In a servo motor's holding brake, this disc is pressed between two steel plates with 63 N and must hold at least 0.32 N m; released, it turns at up to 5,000 rpm in a space 3.2 mm wide, which must leave 0.15 mm free. About the shaft axis, both plates are 50 mm across, with bores of 24 mm in the front one and 13 mm in the rear one, and three 5 mm spacers stand between them at radius 21.5 mm. It slides on a hub with twelve teeth, 19 mm over the tips and 16.4 mm at the roots, 1.6 and 2.6 mm wide there, whose full profile reaches 1.8 mm in from the disc's front; the hub enters from that side, and 20,000 discs are needed a year.

The whole disc is lining: phenolic compound, hot pressed with its spline and faced on both sides. A separate steel carrier would add a bonded joint inside 3 mm.

Thickness sets the free gap, so it is 3.05 ±0.02 mm. At 37 mm across, the disc clears the spacers by 0.5 mm. The friction faces work at mean radii of 15.5 and 14.5 mm. With a friction of 0.27 they hold 0.27 × 63 × 30 mm = 0.51 N m, and 0.17 would still be enough.

The spline has 0.05 mm of play, so the disc floats free when released. Its front 0.4 mm flares by 0.4 mm to find the hub. That leaves 1.4 mm of full tooth contact, at about 4 MPa if all the teeth share the load.

CAD program (build123d, mm):

```python
"""Friction disc."""

import math
from build123d import *

DISC_T = 3.05
DISC_D = 37
SPLINES, SPLINE_ROOT_D, SPLINE_TIP_D, SPLINE_ROOT_W, SPLINE_TIP_W, SPLINE_PLAY = 12, 16.4, 19, 2.6, 1.6, 0.05  # the play lets the disc turn 0.9 degrees on its hub
DISC_FLARE = 0.4


def polar(radius, angle):
    return radius * math.cos(math.radians(angle)), radius * math.sin(math.radians(angle))


UP = (Align.CENTER, Align.CENTER, Align.MIN)


def turned_by(points, angle):
    c, s = polar(1, angle)
    return [(p[0] * c - p[1] * s, p[0] * s + p[1] * c, *p[2:]) for p in points]


def spline_outline(play=0.0, z=0.0):
    root, tip = SPLINE_ROOT_D / 2 + play, SPLINE_TIP_D / 2 + play
    foot, head = SPLINE_ROOT_W / 2 + play, SPLINE_TIP_W / 2 + play
    tooth = [(math.sqrt(root**2 - foot**2), -foot), (tip, -head), (tip, head), (math.sqrt(root**2 - foot**2), foot)]
    with BuildSketch(Plane.XY.offset(z)) as spline:
        Polygon(*[p for k in range(SPLINES) for p in turned_by(tooth, 360 * k / SPLINES)], align=None)
        fillet(spline.vertices(), 0.3)
    return spline.sketch


stock = 0.0

with BuildPart() as disc:
    with Locations((0, 0, -stock)):
        Cylinder(DISC_D / 2, DISC_T + 2 * stock, align=UP)
    extrude(spline_outline(SPLINE_PLAY, DISC_FLARE), amount=DISC_T, dir=(0, 0, 1), mode=Mode.SUBTRACT)
    loft([spline_outline(SPLINE_PLAY + DISC_FLARE), spline_outline(SPLINE_PLAY, DISC_FLARE)], ruled=True, mode=Mode.SUBTRACT)
    extrude(spline_outline(SPLINE_PLAY + DISC_FLARE), amount=DISC_T, dir=(0, 0, -1), mode=Mode.SUBTRACT)

result = disc.part
```
